Omnidirectional wheels have small free rollers round their rims. We need the rigid inside of one roller.

It turns on a 5 mm axle between two tabs whose faces are 47 mm apart, with 0.6 mm of end float in all. A flanged polymer bush is pressed into each end: 6 mm outside, 9.5 mm long, flange 10 mm across and 0.5 mm thick.

A polyurethane tread is moulded over it. The tread is 45 mm long, barrel-shaped, 19.5 mm across in the middle and 15.7 mm at the ends, where its edges are chamfered, and it needs at least 2.5 mm of depth wherever it rolls on the floor. It must not creep along or turn on the core.

One roller at a time carries up to 1,000 N, and the drive pushes the tread along its axis with 520 N. Dry indoor floors. 6,000 a year.

The core has to carry the load to its two ends. If the load reached the 5 mm axle at mid-span, it would bend it with 1,000 × 47 / 4 = 11.8 N m, or about 960 MPa.

I turn it from 6061-T6, 10 mm outside with a 6 mm bore right through. Between bush centres 35.9 mm apart, 1,000 N in the middle gives 9.0 N m and 105 MPa, well under yield. The tread keeps about 3 mm of depth up to its chamfers.

The length is 47 − 0.6 − 2 × 0.5 = 45.4 mm, which leaves the float asked for. A 0.3 mm lead-in at each end starts the bushes.

The 520 N thrust over the outside, π × 10 × 45 mm², asks about 0.4 MPa of the bond, so the surface is roughened in the tumbler and primed. Two grooves, 3 mm wide and 0.5 mm deep, key the tread as well. They sit 15 mm from the middle, over the bushes, where bending is small.

CAD program (CadQuery, mm):

```python
"""Roller core."""

import cadquery as cq

TAB_GAP = 47
AXLE_D = 5
ROLLER_FLOAT = 0.6
ROLLER_BUSH = (AXLE_D, 6, 9.5, 10, 0.5)  # flanged plain bearing 5 x 6 x 10: bore, seat, its length, flange, its thickness
CORE_D, CORE_L = 10, TAB_GAP - ROLLER_FLOAT - 2 * ROLLER_BUSH[4]
CORE_GROOVE_D, CORE_GROOVE_W, CORE_GROOVE_Z, CORE_LEAD_IN = 9, 3, 15, 0.3


def plain_tube(outside, bore, length):
    return cq.Workplane("XY").circle(outside / 2).circle(bore / 2).extrude(length)


def make_roller_core():
    """Holds a bush in each end. It is roughened and primed for the tread, which two grooves key as well."""
    groove = plain_tube(CORE_D, CORE_GROOVE_D, CORE_GROOVE_W)
    core = (
        cq.Workplane("XY", origin=(0, 0, -CORE_L / 2))
        .circle(CORE_D / 2)
        .circle(ROLLER_BUSH[1] / 2)
        .extrude(CORE_L)
        .edges("%CIRCLE")
        .edges(cq.selectors.RadiusNthSelector(0))
        .chamfer(CORE_LEAD_IN)
    )
    for end in (-1, 1):
        core = core.cut(groove.translate((0, 0, end * CORE_GROOVE_Z - CORE_GROOVE_W / 2)))
    return core


result = make_roller_core()
```
